Inside a prosthetic thumb, an M4 × 0.7 steel screw pushes two links that bend the thumb; the piece between screw and links is wanted, 100 a year. Measure from the screw's axis. It travels 13.9 mm in an anodised aluminium channel 9.4 mm wide, with a floor 4.6 mm below the axis and corners of 3.1 mm radius. Each side wall has a groove 3 mm high, centred on the axis, 11.5 mm across from bottom to bottom. The links are 1.5 mm thick with 3 mm eyes on the cross axis through the screw, and lie from 3 to 4.5 mm either side. With the thumb open, the eyes stand 2.5 mm from the channel's end wall, which must stop the motion; on the other side there is room for 4.8 mm. The end wall reaches 5.2 mm above the axis and has a 9 mm bore round it for the screw's collar, whose face lies 0.2 mm behind the wall's and must not be touched. The screw's thrust reaches 380 N, and the slanting links then press the piece to the floor with 210 N open and up to 500 N closed. A push on the thumb's back reverses this.

The links slant, so the nut needs guidance downward and upward or the screw would bend. A shoe under the body runs on the channel's floor. It is 3 mm wide because the corner radii leave only 3.2 mm flat, and at 5.8 mm long it carries 500 N with 29 MPa.

For the reverse load, two trunnions of 2.95 mm pass through the link eyes and on into the grooves, 11.3 mm from end to end. One feature thus drives the links and guides the nut.

The body is 5.8 mm wide and fits between the links with 0.1 mm each side. Its length of 5.8 mm gives eight threads. The front face lies 2.5 mm from the trunnions' axis, so it meets the end wall as the open stop. The body's top, 5 mm above the axis, reaches 0.5 mm past the collar's bore and catches the wall there.

Phosphor bronze runs on both the steel screw and the anodised channel. It is milled from solid, a trunnion from each side and then the thread, because pressed-in trunnions would have little wall beside the screw.

The model, in build123d:

```python
"""Thumb drive nut."""

import math
from build123d import *

X = Vector(1, 0, 0)
Y = Vector(0, 1, 0)
PRESS = 0.02
SLIDE = 0.05
MOTOR_HOLES = 8.5
PAN_SEAT_D = 3
SCREW_D = 4
THUMB_AXIS = -13.4
THUMB_CRANK_R = 8.5
THUMB_CRANK_ANGLE = 24
THUMB_LINK_L = 11.5
NUT_L = 5.8
NUT_W = 5.8
NUT_TOP = 5
NUT_SHOE = (3, 0.7)
TRUNNION_D = 3
CRADLE_FLOOR = 4.6
THUMB_SEAT = 16
GUIDE_W = MOTOR_HOLES + PAN_SEAT_D


def turned(p, degrees, about=(0, 0)):
    """The point that lies at p from "about" after a turn."""
    c, s = math.cos(math.radians(degrees)), math.sin(math.radians(degrees))
    return about[0] + p[0] * c - p[1] * s, about[1] + p[0] * s + p[1] * c


THUMB_CRANK_PIN = turned((0, -THUMB_CRANK_R), THUMB_CRANK_ANGLE)
NUT_X = THUMB_CRANK_PIN[0] + math.sqrt(THUMB_LINK_L ** 2 - (THUMB_CRANK_PIN[1] - THUMB_AXIS) ** 2)
NUT_FACE = THUMB_SEAT - NUT_X


def toward(at, way):
    return Location(Plane(at, z_dir=way))


def block(xs, ys, zs, mode=Mode.SUBTRACT):
    with Locations(Vector(sum(xs), sum(ys), sum(zs)) / 2):
        Box(*[abs(b - a) for a, b in (xs, ys, zs)], mode=mode)


def across(width, middle=0):
    return middle - width / 2, middle + width / 2


def boss(at, way, d, length, mode=Mode.ADD):
    with Locations(toward(at, way)):
        Cylinder(d / 2, length, align=(Align.CENTER, Align.CENTER, Align.MIN), mode=mode)


def bore(at, way, d, depth):
    boss(at, way, d, depth, Mode.SUBTRACT)


def through(at, way, d):
    bore(Vector(at) - way * 200, way, d, 400)


(shoe_w, shoe_h), length, span = NUT_SHOE, (NUT_FACE - NUT_L, NUT_FACE), GUIDE_W - 0.2
with BuildPart() as part:
    block(length, across(NUT_W), (shoe_h - CRADLE_FLOOR, NUT_TOP), Mode.ADD)
    block(length, across(shoe_w), (PRESS - CRADLE_FLOOR, 0), Mode.ADD)
    boss((0, -span / 2, 0), Y, TRUNNION_D - SLIDE, span)
    through((0, 0, 0), X, SCREW_D)

result = part.part
```
